A resolver's stator must be held on a flat aluminium face, yet be free to turn for setting until it is tightened. Three of your clamps do this, 6,000 a year.

Taking the face as zero, the stator is 52.4 mm across and has a rim 2.4 mm high. Above the rim a groove runs all round, 1.3 mm wide and 50 mm across at its floor. M3 threads lie in the face on a radius of 30 mm. The clamps slip into the groove from outside, before their pan-head screws go in. The load is small, only the resolver's own 0.2 kg and vibration, but the hold must be firm on all three.

The groove asks for a thin lip, and a round clamp can go in at any angle. So the piece is a small stepped bush, turned from 303 stainless bar and parted off.

The head is 9.6 mm across. From the 30 mm radius it reaches in to 25.2 mm, which covers 1 mm of the rim and stays 0.2 mm off the groove's floor. The lip is 1.1 mm thick, to enter the 1.3 mm groove. The foot is 7 mm across and clears the stator by 0.3 mm.

The foot's height decides the grip. It is 2.3 mm, 0.1 mm less than the rim. The lip therefore touches first, and the screw rocks the clamp on to the far edge of its foot. With a taller foot the face would take the force. The hole is 3.4 mm for the M3 screw.

The model, in CadQuery:

```python
"""Resolver clamp. A servo-mount cleat: its lip bears on the resolver's rim, and its screw rocks it onto its heel."""

import cadquery as cq

RESOLVER_RIM = 2.4
CLAMP_D = 9.6
CLAMP_FOOT_D = 7
CLAMP_LIP = 1.1
CLAMP_HOLE = 3.4
CLAMP_FOOT_H = RESOLVER_RIM - 0.1  # lower than the rim, so that the lip bears first

result = (
    cq.Workplane("XY")
    .circle(CLAMP_FOOT_D / 2)
    .extrude(CLAMP_FOOT_H)
    .faces(">Z")
    .workplane()
    .circle(CLAMP_D / 2)
    .extrude(CLAMP_LIP)
    .faces(">Z")
    .workplane()
    .hole(CLAMP_HOLE)
)
```
